Keys between a driven tool holder and its lathe turret stop the holder from turning if its spindle seizes under cutting torque. Distances are from the holder's axis.
- Seat in the holder: 18 mm wide, 5.5 deep, from 33.2 mm out through the flange's edge at 47. Its two inner corners have 4.5 mm radii. An M5 thread, 9 deep, lies at 40 mm.
- Slot in the turret: 18 mm wide, 6 deep.
- Torque 70 Nm; one key may take it all, which is 1.75 kN at 40 mm.
- Some turrets have keys of their own, so these must come off with a hand tool and go back on.
- Coolant and repeated fitting; the flanks must not wear loose.
- 4,000 a year, four to a holder.

Repeated fitting wears the flanks, so the key is 16MnCr5, milled from flat bar, case-hardened and ground to width. At 17.97 mm it slides into both 18 mm slots with 0.03 mm of play.

It is 10.5 mm high: 5.5 in the seat and 5 proud, 1 mm short of the turret slot's floor. It is 13 mm long and ends 0.5 mm inside the flange's edge. The two inner corners are cut off by 4.5 mm to clear the seat's radii. That leaves 8.5 mm of full flank, so 1.75 kN presses with 1,750/(8.5 x 5) = 41 MPa.

One M5 cap screw holds it and comes out with a hex key. Its head sits in a pocket 5.3 mm deep, just below the surface, with a 0.5 mm radius at the pocket's floor.

CAD program (build123d, mm):

```python
"""Locating key. The origin is on the seat's floor, 40 mm from the holder's axis, which lies toward -X; +Z points into the turret's slot."""

from build123d import *

KEY_W = 18
KEY_L = 13
KEY_H = 10.5
KEY_CORNER = 4.5
KEY_HOLE, KEY_POCKET, KEY_POCKET_DEPTH = 5.5, 9.5, 5.3
FIT = 0.03
ROOT = 0.5


def ring_edge(part, d, z):
    return [e for e in part.edges().filter_by(GeomType.CIRCLE) if abs(2 * e.radius - d) + abs(e.arc_center.Z - z) < 0.01]


with BuildPart() as key:
    with BuildSketch() as outline:
        Rectangle(KEY_L, KEY_W - FIT)
        chamfer(outline.vertices().group_by(Axis.X)[0], KEY_CORNER)
    extrude(amount=KEY_H)
    with Locations((0, 0, KEY_H)):
        CounterBoreHole(KEY_HOLE / 2, KEY_POCKET / 2, KEY_POCKET_DEPTH)
    fillet(ring_edge(key, KEY_POCKET, KEY_H - KEY_POCKET_DEPTH), ROOT)

result = key.part
```
